This plate carries a robot's shoulder motor and lets its belt be tensioned; we need 200 a year. Take the motor axis as datum, x level; the driven pulley lies forward and 21.5 degrees above it. The motor is 100 mm square and weighs 6.8 kg, with a 95 mm pilot 3 mm high and four M8 screws on a 115 mm circle that reach 8 mm past its flange. Its shaft has a 30 mm shoulder that runs on past the plate. The plate clamps to a machined iron pad by three M8 screws at (63, 7), (62, −38) and (72, −16), put in from the motor's side. An M5 × 25 screw through the housing's rear wall, 28 mm below the axis, must pull the plate back about 4 mm; its head bears 68 mm behind the axis. The belt pulls 500 N at peak.

A flat plate does the whole job, so it is laser-cut from 10 mm mild steel, then bored, tapped and zinc-plated. The thickness comes from the threads: the motor's M8 screws get 8 mm of engagement, and the M5 draw screw enters the plate's edge with 2.5 mm of steel on either side.

A 95 mm recess, 3.5 mm deep, centres the motor. The hole behind it is 34 mm, which clears the 30 mm shaft shoulder by 2 mm all round.

The three clamp holes are slots, 9 mm wide with 4 mm of travel along x. They lie beyond the motor's edge on the pulley side, where a driver can reach. At 10 kN a screw and a friction of 0.15 each holds 1.5 kN. The belt's upper run passes 81 mm from the middle of the three, so its 500 N also turns the plate, with 40 N m. The outer two, 45 mm apart, take that with 0.9 kN each, or 1.1 kN with their share of the pull itself. That is a margin of 1.4, so the screws need their full 10 kN; the draw screw then only sets the tension.

CAD program (build123d, mm):

```python
"""Shoulder motor plate."""

import math
from collections import namedtuple
from build123d import *

DOWN = (Align.CENTER, Align.CENTER, Align.MAX)
CUT = Mode.SUBTRACT
WAYS = {"+X": (1, 0, 0), "-X": (-1, 0, 0), "+Y": (0, 1, 0), "-Y": (0, -1, 0), "+Z": (0, 0, 1), "-Z": (0, 0, -1)}


def facing(origin, normal, x="+X"):
    """A frame on a face: its z is the face's normal."""
    return Plane(origin, x_dir=WAYS.get(x, x), z_dir=WAYS.get(normal, normal)).location


def polar(radius, angle):
    return radius * math.cos(math.radians(angle)), radius * math.sin(math.radians(angle))


def ring(circle, count, start=0):
    return tuple(polar(circle / 2, start + 360 * k / count) for k in range(count))


SHOULDER_OUT, SHOULDER_HIGH = 150, 500
FLOOR = Location()  # the plate's own frame: z is the motor axis, from the motor's face toward the pad
STOCK = 3  # how far outside the face a bore's cut starts
LEAD_IN = 0.5
PITCH = {3: 0.5, 4: 0.7, 5: 0.8, 6: 1, 8: 1.25, 10: 1.5, 12: 1.75}
TAP_DRILL = {3: 2.5, 4: 3.3, 5: 4.2, 6: 5, 8: 6.8, 10: 8.5, 12: 10.2}
CLEARANCE = {3: 3.4, 4: 4.5, 5: 5.5, 6: 6.6, 8: 9, 10: 11}
Bolts = namedtuple("Bolts", "seat spots m grip length kind washer", defaults=["Screw", 0])  # seat: the tapped face; washer: its thickness
Bore = namedtuple("Bore", "seat steps lead", defaults=[0])  # steps: (diameter, depth) from the face inward; lead: the step with the lead-in
Plug = namedtuple("Plug", "name across along deep")
MEGA_FIT = Plug("Mega-Fit 2x3", 13, 18.4, 11)
MINI_FIT = Plug("Mini-Fit 2x3", 9.6, 13.8, 9)
Motor = namedtuple("Motor", "side flange stator brake encoder pilot circle m shaft reach key key_from neck plug", defaults=[MINI_FIT])  # neck: from the face to the shaft's shoulder
SWIVEL_MOTOR = Motor(100, 10, 113, 37, 30, 95, 115, 8, 19, 34.5, 6, 9, 8, MEGA_FIT)  # 1.5 kW
SHOULDER_MOTOR = SWIVEL_MOTOR._replace(stator=128, shaft=24, reach=47, key=8, key_from=17, neck=16)  # 2 kW; its shaft bears 680 N at its end
Tooth = namedtuple("Tooth", "pitch land back root depth crest")  # ISO 13050 H grooves; root and crest are their radii
HTD_8M = Tooth(8, 0.69, 1.6, 2.65, 3.5, 0.8)
Belt = namedtuple("Belt", "driver driven teeth width tooth")
SHOULDER_BELT = Belt(30, 44, 95, 20, HTD_8M)  # pulls 170 N at rated torque and 500 N at peak, 36 mm from the motor's face


def pitch_radius(belt, teeth):
    return teeth * belt.tooth.pitch / (2 * math.pi)


def span(belt):
    """Distance between a belt's pulleys."""
    free = (belt.teeth - (belt.driver + belt.driven) / 2) * belt.tooth.pitch
    return (free + math.sqrt(free**2 - 8 * pitch_radius(belt, belt.driven - belt.driver) ** 2)) / 4


def single(seat, m, grip, length, kind="Screw"):
    return Bolts(seat, ((0, 0),), m, grip, length, kind)


DECK_LINE = ((-134, 470), (5, 470), (80, 358))
AT_SHOULDER = Pos(SHOULDER_OUT, 0, SHOULDER_HIGH)
SHOULDER_BELT_RISE, SHOULDER_BELT_Y, PAD_FACE, SHOULDER_PLATE_THICK = 21.5, -132, -106, 10
SHOULDER_RUN = AT_SHOULDER * facing((0, SHOULDER_BELT_Y, 0), "-Y") * Rot(0, 0, SHOULDER_BELT_RISE) * Pos(-span(SHOULDER_BELT), 0, 0)
SHOULDER_DRIVE = facing((SHOULDER_RUN.position.X, PAD_FACE + SHOULDER_PLATE_THICK, SHOULDER_RUN.position.Z), "-Y")
SHOULDER_PLATE = ((-40, -40, 10), (64, -38, 12), (75, -16, 14), (64, 8, 14), (40, 40, 10), (-40, 40, 10))
SHOULDER_SLOTS, SLOT_TRAVEL = ((63, 7), (62, -38), (72, -16)), 4
PLATE_EDGE, TURRET_BACK = facing((-SHOULDER_MOTOR.side / 2, -28, SHOULDER_PLATE_THICK / 2), "-X", "+Y"), DECK_LINE[0][0] + 1
DRAW_BOLT = single(SHOULDER_DRIVE * PLATE_EDGE, 5, (SHOULDER_DRIVE * PLATE_EDGE).position.X - TURRET_BACK, 25)  # tensions the belt from outside


def outline(discs, inset=0):
    """The face inside a band laid round the discs."""
    discs = [(Vector(x, y), r - inset) for x, y, r in discs]
    runs = []
    for (a, ra), (b, rb) in zip(discs, discs[1:] + discs[:1]):
        normal = math.degrees(math.atan2((b - a).Y, (b - a).X) - math.acos((ra - rb) / (b - a).length))
        runs.append((a + Vector(polar(ra, normal)), b + Vector(polar(rb, normal)), normal))
    edges = []
    for (centre, r), (_, start, before), (end, on, after) in zip(discs, runs[-1:] + runs, runs):
        sweep = (after - before) % 360 if r > 0 else -((before - after) % 360)
        edges += [Edge.make_three_point_arc(start, centre + Vector(polar(r, before + sweep / 2)), end), Edge.make_line(end, on)]
    return Face(Wire(edges))


def level(z, discs, inset=0, seat=FLOOR):
    return seat * Pos(0, 0, z) * outline(discs, inset)


def spin(points, seat=FLOOR, mode=Mode.ADD):
    """Revolves a half section (radius, z) about the seat's z."""
    revolve(seat * Face(Wire.make_polygon([(r, 0, z) for r, z in points])), Axis(seat), mode=mode)


def block(seat, discs, top, bottom, mode=Mode.ADD):
    extrude(level(bottom, discs, seat=seat), top - bottom, dir=Axis(seat).direction, mode=mode)


def holes(seat, spots, d, depth, above=0):
    with Locations(*[seat * Pos(x, y, above) for x, y in spots]):
        Cylinder(d / 2, depth + above, align=DOWN, mode=CUT)


def tap_depths(bolts):
    """Depth of the thread, and of the drill's full diameter."""
    thread = bolts.length - bolts.grip - bolts.washer + 2.5 * PITCH[bolts.m]
    return thread, thread + 2 * PITCH[bolts.m]


def tapped(bolts):
    thread, drill = tap_depths(bolts)
    major, minor = bolts.m / 2, TAP_DRILL[bolts.m] / 2
    section = [(0, 0.5), (major, 0.5), (major, -thread), (minor, -thread), (minor, -drill), (0, -drill - minor * math.tan(math.radians(20)))]
    with Locations(*[bolts.seat * Pos(x, y) for x, y in bolts.spots]):
        add(Solid.revolve(Face(Wire.make_polygon([(r, 0, z) for r, z in section])), 360, Axis.Z), mode=CUT)


def bored(bore):
    """A stepped bore with its lead-in."""
    points, z = [(0, STOCK), (bore.steps[0][0] / 2 + LEAD_IN * (bore.lead == 0), STOCK)], 0
    for k, (d, depth) in enumerate(bore.steps):
        mouth = [(d / 2 + LEAD_IN, z), (d / 2, z - LEAD_IN)] if k == bore.lead else [(d / 2, z)]
        points, z = points + mouth + [(d / 2, -depth)], -depth
    spin(points + [(0, z)], bore.seat, CUT)


def slots(spots, m, thick):
    with BuildSketch(mode=Mode.PRIVATE) as sketch:
        with Locations(*spots):
            SlotCenterToCenter(SLOT_TRAVEL, CLEARANCE[m])
    extrude(sketch.sketch, thick, mode=CUT)


with BuildPart() as part:
    block(FLOOR, SHOULDER_PLATE, SHOULDER_PLATE_THICK, 0)
    bored(Bore(Rot(180, 0, 0), ((SHOULDER_MOTOR.pilot, 3.5), (34, SHOULDER_PLATE_THICK + 1))))
    holes(Pos(0, 0, SHOULDER_PLATE_THICK), ring(SHOULDER_MOTOR.circle, 4, 45), SHOULDER_MOTOR.m, SHOULDER_PLATE_THICK)
    slots(SHOULDER_SLOTS, 8, SHOULDER_PLATE_THICK)
    tapped(DRAW_BOLT._replace(seat=PLATE_EDGE))

result = part.part
```
